Design the removable cap over a robot joint's service opening; 1,500 a year. Heights are from the cover's flat top, angles from the joint's branch.
1. The cover's top is 2.4 mm thick, with a Ø90 opening and an edge at about Ø106. Three lugs, 9 mm wide, reach into the opening at 60°, 180° and 300°. They carry M3 button heads, 1.7 mm high, on Ø81.5. At 30° the cover's edge has its half of a notch for a blade: 6 mm wide, 1.6 mm deep and 0.6 mm down from the top.
2. A foam ring, Ø96.4 to Ø102.4, needs a gap of 1.0 mm under the rim.
3. The crown holds a 2.4 mm thick light ring, flush on top: Ø78 in its upper half, Ø81 in its lower.
4. No screws may show. It comes off with a screwdriver and goes back on, many times.
5. People and parts knock against it from the side.
6. It stands at most 9 mm high.

With no screws allowed, the lid snaps on, and PC-ABS is tough enough for springy hooks and for knocks. It is injection moulded with a 2.4 mm crown; three slides free the hooks.

The hooks stand at 0°, 120° and 240°, midway between the lugs. Each is 7 mm wide and 1 mm thick at its spring, with a 0.45 mm barb under the cover's top. A shoulder above the barb rests on that top, which sets the foam's gap to 1.0 mm. The barb's ramp lets go when a blade lifts the lid.

Side blows go into a separate lip, 1.2 mm thick, that enters the opening with 0.1 mm of play. Its gaps fit over the lugs with 0.2 mm a side and flare at the mouth, so the lid can't turn and finds its place.

A notch at 30° takes the blade and marks which way round the lid goes. The crown ends 7 mm above the cover, and has a stepped opening for the light ring.

The part in build123d (millimetres):

```python
"""Large lid. z starts at the housing's output face, so the cover's flat top lies at z = 124 (seam_z)."""

import math
from build123d import *

EDGE = 0.3
LID_GAP = 1
PILLAR_ANGLES = (60, 180, 300)
HOOK_ANGLES, HOOK_W, HOOK_RAMP = (0, 120, 240), 7, 35  # midway between the cover's lugs
HOOK_DRAWS = (0, 90, 270)  # each hook's flanks run the way that its slide leaves the mould
LIP_T, LIP_PLAY, LID_RIM_EXTRA = 1.2, 0.1, 1  # the lid's register, and what its rim has over the wall
PRY_NOTCH, PRY_ANGLE = (1.4, 6, 2.2), 30  # depth, width and height over the seam; its halves mark how the lid goes on


class LARGE:
    """Base, shoulder and elbow. z runs from the housing's output face to the cap, x toward the branch."""

    name = "Large"
    belly_r, belly_z, barrel_arc = 61, 53, 390
    branch_d, branch_z, branch_x, blend = 110, 60, 74, 7
    split_z, cap_step, seam_z, top_z, wall = 96, 1.5, 124, 131, 2.4
    light_ring = (66, 78)
    strip_w, strip_t, strip_corner, strip_sunk = 34, 1.5, 8, 1.5
    band_w, band_t = 10.5, 1  # wide enough to cover the screw heads under it on every face
    # Everything below lies inside
    spigot_d, socket_deep, throat_d, pin_pcd = 100, 11.5, 86, 92
    face_screws, face_screw, face_screw_at = 18, (3, 10), 6
    bore_d, web_d, window = 104, 112, (40, 48, 97)  # window: width, from z, to z
    nut_d, nut_slot, seal = 102, (6, 2), (80, 95, 5)
    roller, roller_z, roller_land = (70, 100, 13), 9, (82, 88)
    hub_z, hub_bore, hub_collar = -1, 66, 3
    cup_z, cup_d, cup_boss, cup_pcd, cup_screws, cup_screw = 6, 62.5, 43, 32, 8, (6, 20)
    dowel_pcd, dowels, dowel = 36, 4, (4, 16)
    spline_d, spline_z, gear_top, spline_pilot, spline_pcd, spline_screw = 85, 30, 40, 68, 75, (4, 14)
    gear_ring_t, ring_dowel = 4.5, (4, 10)
    spline_screws, cam_hub, cam_z, cam_bore = 16, 36, 23, 28
    cam_key, cam_nut = (3, 8, 1.8), (1.5, 42, 7)  # key: side, length, depth of its seat; nut: pitch, diameter, height
    v_ring = (4, 6)  # height of its section, fitted width
    carrier_d, carrier_top, carrier_flange, carrier_pcd, carrier_screw = 87, 83, 3.5, 95, (4, 16)
    ball, ball_land, front_z, rear_z = (30, 42, 7), 33.8, 43, 77.5
    stator_d, rotor_d, rotor_bore, stack_z, stack, winding = 76, 47, 33, 53, 23, (68, 4)
    lead_slot, lead_angle = 10, 14
    plate_top, spring_t, spring_free = 87, 1, 2.5
    star_z, star_t, star_bore, star_root, star_d, circlip = 88.3, 2, 25, 38, 50, (23.9, 1.2)
    lining_d, washer_t, shaft_flats = 36, 1, 23.5
    disc_spring, disc_fitted = (36, 25.4, 0.55, 1.4), 0.75  # diameter, bore, thickness, free height; it is fitted on the level part of its curve
    solenoid, solenoid_x, plunger_d, ear_angle = (18, 12, 9), 31, 5, 13
    tube_d, tube_bore = 20, 16
    code_z, motor_code, output_code = 100.5, (42, 54), (25, 37)
    pillar_pcd, pillar_m, pillar_af = 81.5, 3, 5.5
    board_d, board_flat = 93, 41
    cover_hole, hook = 90, (1, 0.45)  # hook: thickness, barb
    rated, peak, clutch_newtons = 120, 200, 210
    board_amps, watts, brake_watts, outlet_amps = 12, 500, 3, 7
    # Kind, middle and turn of each plug; unturned, one that lies flat looks along +y. J1: bus toward the branch, J2: bus toward the tube, J3: motor, J4: brake, J5: fused outlet
    plugs = {"J1": ("Nano-Fit", (11.5, -22), 270), "J2": ("Nano-Fit", (-27.5, -18), 0), "J3": ("MR30", (22.5, 14), 270), "J4": ("PH", (-38, 14), 90), "J5": ("PHD", (-26, 8), 0)}
    motor_wire, motor_amps, bundle_d, arch_z = "AWG16", 11.8, 4.6, 124


def polar(r, angle, z=0):
    return Vector(r * math.cos(math.radians(angle)), r * math.sin(math.radians(angle)), z)


def circle_of(pcd, z, angles, facing=1):
    """Places on a bolt circle; their z axes look out of the work."""
    return [Plane(polar(pcd / 2, a, z), polar(1, a), (0, 0, facing)).location for a in angles]


def contours(outside, inside):
    """Corners (diameter, z, chamfer, radius of the arc that leads to it or rounds its chamfer), both lists from low z to high, as two runs of (r, z, radius)."""
    loop, runs = [*outside, *inside[::-1]], ([], [])
    spots = [Vector(c[0] / 2, c[1]) for c in loop]
    for k, corner in enumerate(loop):
        cut, arc = (*corner, 0, 0)[2:4]
        ends = [spots[k] + (spots[n % len(loop)] - spots[k]).normalized() * cut for n in (k - 1, k + 1)] if cut else [spots[k]]
        runs[k >= len(outside)].extend((p.X, p.Y, arc * (p is ends[-1])) for p in ends)
    return runs[0], runs[1][::-1]


def half_section(outside, inside=None):
    """The sketch that a round piece is revolved from; solid if no inside is given."""
    outer, inner = contours(outside, inside or [(0, outside[0][1]), (0, outside[-1][1])])
    loop = outer + inner[::-1]
    with BuildSketch(Plane.YZ) as sketch:
        with BuildLine():
            for a, b in zip(loop, loop[1:] + loop[:1]):
                RadiusArc(a[:2], b[:2], b[2]) if b[2] else Line(a[:2], b[:2])
        make_face()
    return sketch.sketch


def barrel_r(j, z):
    return j.belly_r - j.barrel_arc + math.sqrt(j.barrel_arc**2 - (z - j.belly_z) ** 2)


def cap_r(j, z):
    return barrel_r(j, z) - j.cap_step


def lug_w(j):
    return 3 * j.pillar_m


def lid_rim(j):
    """Radius and height."""
    return cap_r(j, j.seam_z + LID_GAP), j.seam_z + LID_GAP


def pry_notch(j):
    """Takes a screwdriver's blade, and ends short of the gasket."""
    deep, wide, high = PRY_NOTCH
    with BuildPart() as notch, Locations(*circle_of(2 * lid_rim(j)[0], j.seam_z + LID_GAP / 2, [PRY_ANGLE])):
        Box(2 * deep, wide, high)
    return notch.part


def crown_section(j, less=0):
    """The lid's outline: flat in the middle, and falling to the seam in a quarter oval."""
    flat, (rim, low) = j.light_ring[1] / 2 + 2.5, lid_rim(j)
    rim -= less + LID_RIM_EXTRA * bool(less)
    with BuildSketch(Plane.YZ) as sketch:
        with BuildLine():
            edge = Bezier((rim, low), (rim - 0.5, j.top_z - less), (flat, j.top_z - less), weights=[1, 0.8, 1])
            Polyline(edge @ 1, (0, j.top_z - less), (0, low), edge @ 0)
        make_face()
    return sketch.sketch


def lid_hooks(j):
    """Springy hooks that catch under the cover's top; their ramps let go when a blade lifts the lid."""
    (thick, barb), r, catch = j.hook, j.cover_hole / 2 - 0.05, j.seam_z - j.wall
    ramp = barb * math.tan(math.radians(HOOK_RAMP))
    with BuildPart() as hooks:
        with BuildSketch(Plane.YZ):
            Polygon((r - thick - 0.15, j.top_z - j.wall + 0.2), (r - thick, catch - 2.2), (r - 0.2, catch - 2.2), (r + barb, catch - 0.7), (r + barb, catch - ramp),
                    (r, catch), (r, j.seam_z), (r + barb + 0.1, j.seam_z), (r + barb + 0.2, j.top_z - j.wall + 0.2), align=None)
        revolve()
        with BuildSketch(Plane.XY.offset(catch - 3)):
            for angle, draw in zip(HOOK_ANGLES, HOOK_DRAWS):
                with Locations(polar(r, angle)):
                    Rectangle(2 * HOOK_W, polar(HOOK_W, angle - draw).X, rotation=draw)
        extrude(amount=j.top_z - catch + 3, taper=-1, mode=Mode.INTERSECT)
    return hooks.part


def lid_lip(j):
    """Enters the cover's opening and takes side blows off the hooks. Its flared gaps key the lid on the cover's lugs."""
    d, low, top = j.cover_hole - 2 * LIP_PLAY, j.seam_z - j.wall, j.top_z - j.wall + 0.2
    key, free = lug_w(j) / 2 + 0.2, HOOK_W / 2 + 2.2
    gaps = {PILLAR_ANGLES: [(key + 1.5, low), (key, low + 1.5), (key - 0.15, top)], HOOK_ANGLES: [(free + 0.2, low), (free, top)]}
    with BuildPart() as lip:
        revolve(half_section([(d - 0.1, low, EDGE), (d + 0.15, top)], [(d - 2 * LIP_T, low), (d - 2 * LIP_T - 0.25, top)]))
        for angles, flank in gaps.items():
            with BuildSketch(*[Plane((0, 0, 0), polar(1, a + 90), polar(1, a)) for a in angles]):
                Polygon(*flank, *[(-y, z) for y, z in flank[::-1]], align=None)
            extrude(amount=j.belly_r, mode=Mode.SUBTRACT)
    return lip.part


LAP = 1.5  # of the light ring under the lid


def lapped(j, d, way, play=0):
    """A stepped edge through the lid's wall, with draft; way: +1 if the step lies outside d."""
    low, mid = j.top_z - j.wall, j.top_z - j.wall / 2
    return [(d + way * (2 * LAP + 7 * play + 0.1), low), (d + way * (2 * LAP + 7 * play), mid), (d + way * (play + 0.1), mid), (d + way * play, j.top_z)]


L = LARGE
j = L

with BuildPart() as lid:
    revolve(crown_section(j))
    revolve(crown_section(j, j.wall), mode=Mode.SUBTRACT)
    revolve(half_section(lapped(j, j.light_ring[1], 1, 0.15)), mode=Mode.SUBTRACT)
    add(lid_hooks(j))
    add(lid_lip(j))
    add(pry_notch(j), mode=Mode.SUBTRACT)

result = lid.part
```
